The steered drive unit of a warehouse truck hangs from this shelf. Datum: the steering axis at the shelf's underside; x points forward, and angles start from x.

- Two upright steel plates carry the shelf; their inner faces are at y = ±205 mm. Room in x: −143 to 141.
- Slewing bearing below: inner ring 198 mm outside, 155 bore, eight M8 threads on a 176 circle, the first at 22.5°. The motor passes up through it.
- Steering reducer above, its axis at y = −150: 60 mm nose, four M6 screws on a 66 mm square. Its pinion meshes with the bearing's gear, so this distance must hold.
- On a 111 mm radius: M12 × 1 switches at 90°, 192° and −12°; M12 screws for end stops at 206° and −26°.
- Load: 4.8 kN upward and a tilting moment of 1.1 kN·m in any direction.

We build 200 trucks a year.

A bearing ring needs a flat, stiff seat, so this is one 20 mm plate of S235, 280 × 410 mm, welded between the two uprights.

The worst case is the tilting moment across the span. Taken as a beam on two supports, the plate sees 4.8 kN × 410 / 4 = 0.49 kN·m plus half of 1.1, about 1.04 kN·m. At the axis, 124 mm of width remains beside the 156 mm opening. With 18 mm of thickness left above the register, that gives 156 MPa, below the 225 MPa yield of S235 at this thickness.

The outline and openings are laser-cut and the screw holes drilled. The bearing sits in a register 198.1 mm wide and 2 mm deep. Register and reducer bore are milled in one set-up, because together they fix the gear pair's 150 mm centre distance. This is done from below, once the shelf is welded to its uprights, as the welds' shrinkage would pull a finished seat out of flat. The truck's base plate is welded on only after the milling, because it would bar the cutter's way to the reducer bore. Its welds lie 288 mm below the seat, whose flatness is checked once more after them.

The switches screw straight into the plate, which saves three brackets. The stops' screws get 13.5 mm clearance holes.

CAD program (build123d, mm):

```python
"""Drive shelf."""

import math
from build123d import *

UP = (0, 0, 1)
FORE = (1, 0, 0)
SIDES = (-1, 1)
CUT = Mode.SUBTRACT
CLEAR = {3: 3.4, 4: 4.5, 5: 5.5, 6: 6.6, 8: 9, 10: 11, 12: 13.5, 16: 17.5}  # clearance holes, ISO 273 medium
BODY_REAR = -450
BODY_FRONT = -160
COVER_T = 2
INSIDE_REAR = BODY_REAR + COVER_T
BULKHEAD_T = 4
BULKHEAD_REAR = BODY_FRONT - BULKHEAD_T
WEB_Y, WEB_T = 210, 10
SHELF_T = 20
DRIVE_X = -305
MODULE = 2.5
RING_TEETH = 100
PINION_TEETH = 20
PINION_Y = -MODULE * (RING_TEETH + PINION_TEETH) / 2
RACE_D = 198
RING_BORE = 155
RING_PCD = 222
SLEW_PCD = 176
REGISTER = 2
REDUCER_NOSE = 60
REDUCER_SCREWS = 66
DOG_ANGLE, DOG_STOP, DOG_SWITCH = 90, 116, 102  # a dog on the drive unit stands at 90 degrees; steered 98 degrees either way it trips an outer switch, at 106 it meets a stop


def at(x, y, z, toward=UP):
    """A place whose z points the given way; on a wall its y points up."""
    way = Vector(toward).normalized()
    return Location(Plane((x, y, z), x_dir=FORE if abs(way.Z) > 0.999 else Vector(UP).cross(way), z_dir=way))


def polar(r, angle):
    return r * math.cos(math.radians(angle)), r * math.sin(math.radians(angle))


def ring_of(pcd, count, start=0):
    return [polar(pcd / 2, start + 360 * k / count) for k in range(count)]


def corners(w, h, centre=(0, 0)):
    return [(centre[0] + sx * w / 2, centre[1] + sy * h / 2) for sx in SIDES for sy in SIDES]


def about(centre, size):
    return centre - size / 2, centre + size / 2


def field(x, y, radius=0, mode=Mode.ADD):
    """In a sketch: the rectangle between these limits."""
    with Locations((sum(x) / 2, sum(y) / 2)):
        w, h = abs(x[1] - x[0]), abs(y[1] - y[0])
        RectangleRounded(w, h, radius, mode=mode) if radius else Rectangle(w, h, mode=mode)


def circles(d, points, mode=CUT):
    """In a sketch: holes at these points."""
    with Locations(*points):
        Circle(d / 2, mode=mode)


def rods(d, starts, way, length, mode=Mode.ADD):
    """Round bosses that run from these points along one way."""
    with Locations(*(at(*p, way) for p in starts)):
        Cylinder(d / 2, length, align=(Align.CENTER, Align.CENTER, Align.MIN), mode=mode)


def bores(d, starts, way, depth):
    rods(d, starts, way, depth, CUT)


STEER_STOPS = [polar(RING_PCD / 2, DOG_ANGLE + side * DOG_STOP) for side in SIDES]
STEER_SWITCHES = [polar(RING_PCD / 2, DOG_ANGLE + k * DOG_SWITCH) for k in (-1, 0, 1)]

with BuildPart() as shelf:
    with BuildSketch():
        field((INSIDE_REAR + 2 - DRIVE_X, BULKHEAD_REAR - 2 - DRIVE_X), about(0, 2 * WEB_Y - WEB_T))
        circles(RING_BORE + 1, [(0, 0)])
        circles(CLEAR[8], ring_of(SLEW_PCD, 8, 22.5))
        circles(REDUCER_NOSE + 0.04, [(0, PINION_Y)])
        circles(6, corners(REDUCER_SCREWS, REDUCER_SCREWS, (0, PINION_Y)))
        circles(CLEAR[12], STEER_STOPS)
        circles(12, STEER_SWITCHES)
    extrude(amount=SHELF_T)
    bores(RACE_D + 0.1, [(0, 0, 0)], UP, REGISTER)

result = shelf.part
```
